- Steadies a 4 mm steel spike where it leaves the wall of a combat robot. Three places use the same part, so three are needed a year.
- The wall is flat and 68 high, with M3 threads 26 above and below the spike's axis.
- The spike is screwed in behind the wall. Its lock nut, 8.1 over the corners, stands up to 3.2 out of the wall and must stay clear.
- The spike's tip is up to 126 from the wall. An end-on blow of 300 N goes into its thread; the bracket only stops the rod from bowing.
- It must slide on over the tip after the nut is tight.
- At one place a hand knob begins 16 to the side of the axis. Four M3 screw heads, 5.7 across, also stand on the wall there, 12.5 to either side of the axis and 15 above and below it.
- Used indoors, with knocks and scrapes. No special tooling. Sizes are in mm.

The rod behaves as a strut fixed at one end, so a support further out shortens its free length. Held only at its nut, it would buckle at about 0.42 kN. Held 15 mm from the wall, it reaches 0.52 kN at best.

A strip folded to a hat does this in one piece. It is 1.5 mm DC01 flat, bent, drilled and zinc plated, with no tool of its own. The feet run 31 mm up and down from the axis, inside the 68 mm wall, and each takes one M3 screw.

The legs stand 16 mm apart inside at the feet, so the lock nut fits between them. The strip is 18 mm wide, which leaves 7 mm to the knob but only 0.65 mm to the screw heads beside its feet, so it can't be made wider. The hole in the nose is 4.2 mm: it slides over the 4 mm rod and still guides it closely.

The part in FreeCAD (millimetres):

```python
"""Short bracket. Its feet lie on the wall at z = 0; x runs up the wall, and z outward along the spike's axis."""

import math

import FreeCAD as App
import Part
from FreeCAD import Vector

STRIP = 1.5
M3_CLEAR = 3.4
SPIKE_D = 4
SPIKE_PLAY = 0.2
SHORT_BRACKET, SHORT_SCREW = (18, 31, 9.5, 7, 15), 26


def bracket_line(sizes):
    """The corners of a spike bracket's middle line, from foot to foot."""
    _, length, base, nose, height = sizes
    half = [(length, STRIP / 2), (base - STRIP / 2, STRIP / 2), (nose - STRIP / 2, height - STRIP / 2)]
    return [(-x, z) for x, z in half] + half[::-1]


def strip_side(corners, out):
    """The corners of one side of the strip, at a distance out from its middle line."""
    foot, nose = corners[1], corners[2]
    lean = math.atan2(nose[1] - foot[1], nose[0] - foot[0])
    shift = out * math.tan(lean / 2)
    inner = [(x + shift * math.copysign(1, x), z + out) for x, z in corners[1:-1]]
    first, last = corners[0], corners[-1]
    return [(first[0], first[1] + out)] + inner + [(last[0], last[1] + out)]


def bend_edges(shape, length, heights):
    """The edges across the strip at the given heights, without those at its ends."""
    return [
        e for e in shape.Edges
        if e.BoundBox.YLength > 1
        and abs(e.CenterOfMass.x) < length - 1
        and any(abs(e.CenterOfMass.z - z) < 0.01 for z in heights)
    ]


sizes = SHORT_BRACKET
spike_d = SPIKE_D
screws = (SHORT_SCREW,)
screw_d = M3_CLEAR

width, length, height = sizes[0], sizes[1], sizes[4]
corners = bracket_line(sizes)
outline = strip_side(corners, STRIP / 2) + strip_side(corners, -STRIP / 2)[::-1]
points = [Vector(x, -width / 2, z) for x, z in outline]
profile = Part.Face(Part.makePolygon(points + points[:1]))
bracket = profile.extrude(Vector(0, width, 0))

# The bends have a radius of 1.5 * STRIP on the middle line
bracket = bracket.makeFillet(2 * STRIP, bend_edges(bracket, length, (0, height)))
bracket = bracket.makeFillet(STRIP, bend_edges(bracket, length, (STRIP, height - STRIP)))

holes = [Part.makeCylinder((spike_d + SPIKE_PLAY) / 2, height + 2, Vector(0, 0, -1))]
for x in screws:
    for way in (-1, 1):
        holes.append(Part.makeCylinder(screw_d / 2, height + 2, Vector(way * x, 0, -1)))
for hole in holes:
    bracket = bracket.cut(hole)

result = bracket
Part.show(result)
```
